- Keeps two flight packs from sliding lengthwise on a drone's tray, one stop at each end; 400 a year.
- Datum: tray centre on the deck's top face, y along the packs.
- Packs: 65 wide and 54 high, centred at x = ±33.5, their undersides 4 mm above the deck. Lengths run from 170 to 240 mm, so their ends lie between y = 85 and 120.
- The deck, 2.5 mm thick, has 3.4 mm holes at x = -32, 0 and 32, y = 100.
- A user resets the stop for another length with one hexagon key, from below, without holding anything on top.
- Push: up to 26 N, about 13 mm above the deck.
- A soft pack must not rest on anything hard or sharp.

The stop has to travel 35 mm over fixed holes, and with the longest packs these lie 20 mm in under the packs. So the foot is 3.8 mm thick, just below their undersides, with three slots 35 mm between end centres.

Nobody can hold a nut there. Thin nuts lie in channels 5.8 mm wide, which keep them from turning while the key works below. The channel floor is 1.8 mm thick, so an M3 × 6 screw ends 0.3 mm below the foot's top and never reaches a pack.

The wall is 3 mm thick and 22 mm high, with a raised rim and a fillet at its back. The channels leave about 54 mm of its root: 26 N × 13 mm over 81 mm³ is 4 MPa. A small wedge fills the 2 mm gap between the packs. The soft packs lean on the wedge and on the front of the wall, where square edges would dig into them, so these edges are rounded by 0.8 mm, and the two upright ones at the wedge's tip by 0.9 mm. That leaves a flat of 0.4 mm on top of the 2 mm wedge; 1 mm on the wall would run into the outer nut channels. The notch in the wall ends 2 mm above the wedge, which so has no free edge behind.

Covered channels under a wall would need slides in a mould. Sintered PA12 makes them without tools, which suits 400 a year.

The model, in build123d:

```python
"""Battery stop. Its slotted foot slides under the packs. The nuts lie in channels, which keep them from turning, so that a key sets the stop from below."""

from build123d import *

PACK_SIZE, PACK_X = (65, 176, 54), 33.5
STOP_SCREWS, STOP_Y, STOP_T, PACK_LENGTHS = (-32, 0, 32), 100, 3, (170, 240)  # the stops slide to suit the shortest and the longest packs
STOP_FOOT, STOP_REACH, STOP_WINDOW = (74, 3.8), (26, 19), (20, 18)  # width and thickness; under the packs and beyond them; width and length
STOP_CHANNEL, STOP_NUT_Z, DIVIDER = (5.8, 0.3), 1.8, (14, 12)  # width, and room under the wall; the channel's floor; length and height
PACK_EDGE = 0.8  # rounds the edges that the soft packs lean on
CLEAR = {2: 2.4, 2.5: 2.9, 3: 3.4, 4: 4.5}
CUT = Mode.SUBTRACT


def block(x0, x1, y0, y1, z0, z1, mode=Mode.ADD):
    with Locations(((x0 + x1) / 2, (y0 + y1) / 2, (z0 + z1) / 2)):
        Box(x1 - x0, y1 - y0, z1 - z0, mode=mode)


def outline(points, r=0):
    """A polygon with rounded corners."""
    area = sum(a[0] * b[1] - a[1] * b[0] for a, b in zip(points, [*points[1:], points[0]]))
    with BuildSketch() as sketch:
        Polygon(*(points if area > 0 else points[::-1]), align=None)
        if r:
            fillet(sketch.vertices(), r)
    return sketch.sketch


face, gap = PACK_SIZE[1] / 2, PACK_X - PACK_SIZE[0] / 2
(w, t), (under, beyond), (channel, room), (reach, height) = STOP_FOOT, STOP_REACH, STOP_CHANNEL, DIVIDER
outer, inner = (face + STOP_Y - length / 2 for length in PACK_LENGTHS)
with BuildPart() as stop:
    wall = outline([(-w / 2, 0), (w / 2, 0), (31, 22), (7, 22), (4.5, 14), (-4.5, 14), (-7, 22), (-31, 22)], 1.5)
    extrude(Plane.XZ.offset(-face) * wall, -STOP_T)
    with BuildSketch():
        with Locations((0, face + (beyond - under) / 2)):
            RectangleRounded(w, under + beyond, 1.5)
        with Locations(*[(x / 2, face - under / 2) for x in STOP_SCREWS if x]):
            RectangleRounded(*STOP_WINDOW, 3, mode=CUT)
    extrude(amount=t)
    fillet([e for e in stop.edges().filter_by(Axis.X) if e.length > 60 and (e.center() - (0, face + STOP_T, t)).length < 0.1], 3)
    fillet([e for e in stop.edges() if abs(e.center().Y - face) < 0.01 and e.center().Z > t + 1], PACK_EDGE)  # the wall's front
    with BuildSketch(Plane.XZ.offset(-face - STOP_T)):  # its rim
        add(wall)
        offset(amount=-2, mode=CUT)
    extrude(amount=-1)
    with BuildSketch(Plane.XY.offset(t + 2 * room)):  # a wedge, rooted in the wall, keeps the packs apart
        add(outline([(-gap, face - reach), (gap, face - reach), (gap, face - 3.5), (4, face + 1.75), (-4, face + 1.75), (-gap, face - 3.5)], PACK_EDGE + 0.1))
    wedge = extrude(amount=height - t - 2 * room, mode=Mode.PRIVATE)
    add(wedge.fillet(PACK_EDGE, wedge.edges().filter_by(Axis.Z, reverse=True)))
    for x in STOP_SCREWS:
        block(x - channel / 2, x + channel / 2, inner - 3.5, face + beyond, STOP_NUT_Z, t + room, CUT)
        block(x - channel / 2, x + channel / 2, face + STOP_T + 1, face + beyond, STOP_NUT_Z, 2 * t, CUT)
    with BuildSketch(), Locations(*[(x, (inner + outer) / 2) for x in STOP_SCREWS]):
        SlotCenterToCenter(outer - inner, CLEAR[3], rotation=90)
    extrude(amount=STOP_NUT_Z, mode=CUT)

result = stop.part
```
